We need one rear wall a year for a 1.35 kg arena robot. It closes the back, joins the two side rails and shows the power lamp. It is rammed and struck from behind. Origin: x from the centre plane, y rearward from the wall's inner face, z from the ground.

- Floor plate top at z 4.5; 3 mm screws come up at x -70, 0 and 70, y 6.35.
- Lid top at z 36.5; its edge stops 0.3 mm ahead of y 0.
- Side rails fill x 79.3 to 92 on both sides and end at y 1.5. They take 3.5 × 19 mm screws at x ±85.65, z 20 and 30.
- Panel lamp at x 47.5, z 23: M8 barrel 18 long, bezel 10 diameter, 2.5 high over its lens, nut 2 thick and 10 across flats. The lens must not stand proud of the wall.
- A battery tray, from x -39.3 to 39.3, stands 0.5 mm ahead of the inner face.
- Depth available: 16 mm.

Rams from behind call for a tough wall that is thick enough to screw into from below. Polyethylene sheet of 12.7 mm serves, milled from both faces.

Rebates 1.5 mm deep take the rail ends. Their shoulders stop the rails folding inward, so the four screws do not carry a side blow alone. The heads lie in counterbores 3.2 mm deep, with 8 mm of plastic under each and 11 mm of screw in the rail.

Two inner pockets, 60 mm long and 7 mm deep, save mass. They stop 5 mm either side of the centre, which leaves a solid rib for the middle floor screw.

The lamp's barrel passes through one pocket. A 12 mm well, 3 mm deep, sinks the bezel and leaves the lens 0.5 mm below the outer face. Between well and pocket remains a 2.7 mm panel for the nut to clamp, and the nut stays inside the pocket, clear of the tray. The barrel reaches 8.3 mm ahead of the inner face and passes the tray's end with 4.2 mm to spare.

The model, in CadQuery:

```python
"""Rear wall. Its inner face lies on y = 0."""

import cadquery as cq

SIDES = (1, -1)  # left, right
PILOT_3 = 2.3
CLEAR_35 = 4.0
BORE_35 = 7.5
BORE_DEPTH = 3.2
PILOT_DEPTH = 11.5
SLIP = 0.3
WIDTH = 184
RAIL_T = 12.7  # 1/2 in polyethylene sheet
RAIL_X = WIDTH / 2 - RAIL_T  # inner face
GROUND_GAP = 3
FLOOR_T = 1.5
FLOOR_TOP = GROUND_GAP + FLOOR_T
RAIL_H = 32
POCKET_Z = (9, 31)
POCKET_R = 4
RAIL_MID_X = RAIL_X + RAIL_T / 2
REAR_SCREW_ZS, REAR_FLOOR_XS, REAR_REBATE = (20, 30), (-70, 0, 70), 1.5  # the rails end in rebates of the rear wall
REAR_POCKETS, REAR_POCKET_DEPTH = ((-65, -5), (5, 65)), 7
LAMP_X = 47.5
LAMP_Z = 23
LAMP_HOLE_D = 8.2
LAMP_WELL_D = 12
LAMP_WELL_DEPTH = 3


def span(low, high):
    """Middle and length of a stretch."""
    return (low + high) / 2, abs(high - low)


REAR_SHOULDER_X = RAIL_X - SLIP / 2

wall = cq.Workplane("XY", origin=(0, RAIL_T / 2, FLOOR_TOP)).box(WIDTH, RAIL_T, RAIL_H, centered=(True, True, False))

rebates = (  # rebates for the rails
    cq.Workplane("XY", origin=(0, 0, FLOOR_TOP))
    .pushPoints([(s * (REAR_SHOULDER_X + RAIL_T), 0) for s in SIDES])
    .rect(2 * RAIL_T, 2 * REAR_REBATE)
    .extrude(RAIL_H)
)
wall = wall.cut(rebates)

pocket_z, pocket_height = span(*POCKET_Z)
for ends in REAR_POCKETS:  # lightening pockets
    x, length = span(*ends)
    pocket = (
        cq.Workplane("XZ")
        .center(x, pocket_z)
        .rect(length, pocket_height)
        .extrude(-REAR_POCKET_DEPTH)
        .edges("|Y")
        .fillet(POCKET_R)
    )
    wall = wall.cut(pocket)

# on these two planes the local axes are (z, x) and (y, x)
outer_face = cq.Workplane("ZX", origin=(0, RAIL_T, 0))
underside = cq.Workplane("YX", origin=(0, RAIL_T / 2, FLOOR_TOP))

wall = (
    wall.copyWorkplane(outer_face)
    .pushPoints([(z, s * RAIL_MID_X) for s in SIDES for z in REAR_SCREW_ZS])
    .cboreHole(CLEAR_35, BORE_35, BORE_DEPTH)
    .copyWorkplane(outer_face)
    .pushPoints([(LAMP_Z, LAMP_X)])
    .cboreHole(LAMP_HOLE_D, LAMP_WELL_D, LAMP_WELL_DEPTH)  # for an 8 mm panel lamp
    .copyWorkplane(underside)
    .pushPoints([(0, x) for x in REAR_FLOOR_XS])
    .hole(PILOT_3, PILOT_DEPTH)
)

result = wall
```
